Design the far support of a lead screw inside an instrument's arm. Datum: the screw's axis, at the face that looks toward the nut.

- Stands on a flat aluminium bar 28 mm from the axis, between two low ribs 36.04 mm apart.
- Two M4 screws come through the bar, 10 mm to each side of the axis and 4 mm behind the datum face.
- Carries a 6 x 15 x 5 mm bearing. The screw's 8 mm shoulder ends 2.5 mm behind the datum face, and the bearing starts there.
- A rubber ring, 11 x 17 mm, is glued to the datum face as the end stop. The carriage can press it with 122 N.
- The arm's cover leaves 16 mm beyond the axis, and its end plug leaves 10 mm behind the datum face.
- 200 a year.

The bearing must sit true to the foot, or the screw binds near this end. The block is therefore milled from 6061-T6 with seat and outline in one set-up; the foot threads follow in a jig.

It is 8 mm thick, 36 mm wide to drop between the ribs, and reaches 13 mm beyond the axis. The 15 mm seat is cut 5.5 mm deep from the back, which leaves a 2.5 mm shoulder for the bearing. A 12 mm hole lets the screw's 8 mm shoulder through, and the rubber ring is glued round it, 0.5 mm over its edge.

A carriage at the stop bends the block about its foot: 122 N x 28 mm = 3.4 N·m, or 9 MPa across the section with its two screw holes. The two M4 screws, with 4 mm of lever to the block's edge, see about 430 N each. Their threads are 9.5 mm deep.

The model, in build123d:

```python
"""End block."""

from itertools import product as every
from build123d import *

UP = (0, 0, 1)
LEFT = (-1, 0, 0)
RIGHT = (1, 0, 0)
FORE = (0, -1, 0)
AFT = (0, 1, 0)
CUT = Mode.SUBTRACT
PORT = 6.35  # 1/4-28 UNF flat-bottom liquid port
PITCH = {2.5: 0.45, 3: 0.5, 4: 0.7, 5: 0.8, 6: 1, PORT: 0.907, 8: 1.25, 10: 1}
LEAD_IN = 0.4
AXIS_H = 28
STAGE_HALF = 18
STAGE_FEET = 10
END_T = 8
END_SHOULDER = 2.5


def both(size, middle=0):
    return middle - size / 2, middle + size / 2


def grid(xs, ys, zs):
    return list(every(*(v if isinstance(v, (list, tuple)) else [v] for v in (xs, ys, zs))))


def on(point, normal):
    return Location(Plane(point, z_dir=normal))


def prism(axis, corners, span, mode=Mode.ADD):
    """An outline in (y, z), (x, z) or (x, y), extruded along x, y or z. A corner's third number is its radius."""
    plane, way = {"x": (Plane.YZ, RIGHT), "y": (Plane.XZ, AFT), "z": (Plane.XY, UP)}[axis] if isinstance(axis, str) else (axis, axis.z_dir)
    with BuildSketch(Plane(plane.origin + Vector(way) * span[0], plane.x_dir, plane.z_dir)) as outline:
        Polygon(*(c[:2] for c in corners), align=None)
        for u, v, r in (c for c in corners if len(c) == 3 and c[2]):
            fillet(outline.vertices().sort_by_distance((u, v, 0))[0], r)
    extrude(outline.sketch, span[1] - span[0], dir=way, mode=mode)


def drill(points, normal, d, depth):
    """Holes into the face that looks along normal."""
    with Locations(*(on(p, normal) for p in points)):
        Cylinder(d / 2, depth, align=(Align.CENTER, Align.CENTER, Align.MAX), mode=CUT)


def tap(points, normal, m, depth):
    """Blind threads; the core hole runs two pitches further."""
    drill(points, normal, m, depth)
    drill(points, normal, round(m - PITCH[m], 1 if m > 3 else 2), depth + 2 * PITCH[m])


def countersink(points, normal, d, top):
    with Locations(*(on(p, normal) for p in points)):
        Cone(d / 2, top / 2, (top - d) / 2, align=(Align.CENTER, Align.CENTER, Align.MAX), mode=CUT)


def seat(points, normal, d, depth):
    """A reamed or bored fit with its lead-in."""
    drill(points, normal, d, depth)
    countersink(points, normal, d, d + 2 * LEAD_IN)


def stage_pedestal(y, half, top):
    prism("y", [(-AXIS_H, -half), (top, -half, 3), (top, half, 3), (-AXIS_H, half)], y)
    tap(grid(-AXIS_H, sum(y) / 2, both(2 * STAGE_FEET)), LEFT, 4, 9.5)


with BuildPart() as housing:
    stage_pedestal((-END_T, 0), STAGE_HALF, 13)
    seat([(0, -END_T, 0)], FORE, 15, END_T - END_SHOULDER)  # bearing 696
    drill([(0, -END_T, 0)], FORE, 12, END_T)

result = housing.part
```
